This is the lid of a driverless tractor's equipment enclosure. It also carries what stands on the roof.

X runs forward from the rear axle, Y sideways from the middle. The frame below is 995 × 1,120 mm outside, from X 35 to 1,030, with M6 threads at X 55 and 1,010, Y ±330. Two round-ended plastic shells cover X −222 to 1,122 and reach Y ±602; their spacers have M6 male ends at X 380 and 700, Y ±497. A 12.5 kg solar panel, its middle at X 348, has feet threaded M6 at X −22 and 598, Y ±300, screwed from below. A sun visor takes M6 screws from above at X 760, Y ±300. One cable comes in at X 480, Y 200, through a grommet for a 25 mm hole.

Allow for shocks of 3 g, rain and sun. Three a year.

A single flat plate closes the enclosure without a seam and gives every roof item its place. It is S235 sheet, laser cut with all its holes, so nothing is marked out by hand.

The outline is 1,355 × 1,206 mm, just past the shells, so it backs their edges all round. The corners have a 100 mm radius, because the shells' ends are round there.

Thickness is set by the solar panel's front feet, which stand between the frame's beams. The panel's middle lies nearer to them than to the rear feet, so they bear 60% of its weight. At 3 g they press with about 220 N, and under that 3 mm sheet sags about 3 mm. A 2 mm sheet would sag 3.4 times as much. The price is a plate of about 38 kg.

Screws that only pass through get 6.6 mm holes. Where a spacer or visor screw needs a thread, a 9 mm hole takes a blind rivet nut, since 3 mm is too thin to tap for M6.

CAD program (FreeCAD, mm):

```python
"""Roof plate."""

import FreeCAD as App
import Part
from FreeCAD import Vector

SIDES = (1, -1)
CLEARANCE = {3: 3.4, 4: 4.5, 5: 5.5, 6: 6.6, 8: 9, 10: 11, 12: 13.5, 14: 15.5, 16: 17.5}
RIVET_HOLE = {5: 7, 6: 9}
TUBE = 40
CAB_REAR = 35
CAB_FRONT = 1030
DECK = 3
REAR_BEAM_X = CAB_REAR + TUBE / 2
FRONT_BEAM_X = CAB_FRONT - TUBE / 2
ROOF_SCREWS_Y = (-330, 330)
ROOF_SHELL_Y, ROOF_SPAN = 497, (-225, 1130)
ROOF_SHELL_SCREWS = (380, 700)
VISOR_SCREWS = [(760, -300), (760, 300)]
SOLAR_CENTRE, SOLAR_FEET = (348, 0, 1660), (-330, 290)
SOLAR_SCREWS_Y, FOOT_FLANGE = (-300, 300), 40
ROOF_WAY = (480, 200)


def bores(d, places):
    """Holes to subtract: 60 each way from each place."""
    return [Part.makeCylinder(d / 2, 120, Vector(x, y, -60)) for x, y in places]


def foot_screw(at, y):
    return (round(SOLAR_CENTRE[0] + at - FOOT_FLANGE), y)


def make_roof_plate():
    plate = Part.makeBox(ROOF_SPAN[1] - ROOF_SPAN[0], 2 * 603, DECK, Vector(ROOF_SPAN[0], -603, 0))
    corners = [e for e in plate.Edges if abs(e.Length - DECK) < 1e-6]
    plate = plate.makeFillet(100, corners)
    holes = bores(CLEARANCE[6], [(x, y) for x in (REAR_BEAM_X, FRONT_BEAM_X) for y in ROOF_SCREWS_Y] + [foot_screw(at, y) for at in SOLAR_FEET for y in SOLAR_SCREWS_Y])
    holes += bores(25, [ROOF_WAY])
    holes += bores(RIVET_HOLE[6], [(x, s * ROOF_SHELL_Y) for x in ROOF_SHELL_SCREWS for s in SIDES] + VISOR_SCREWS)
    return plate.cut(holes)


result = make_roof_plate()
Part.show(result)
```
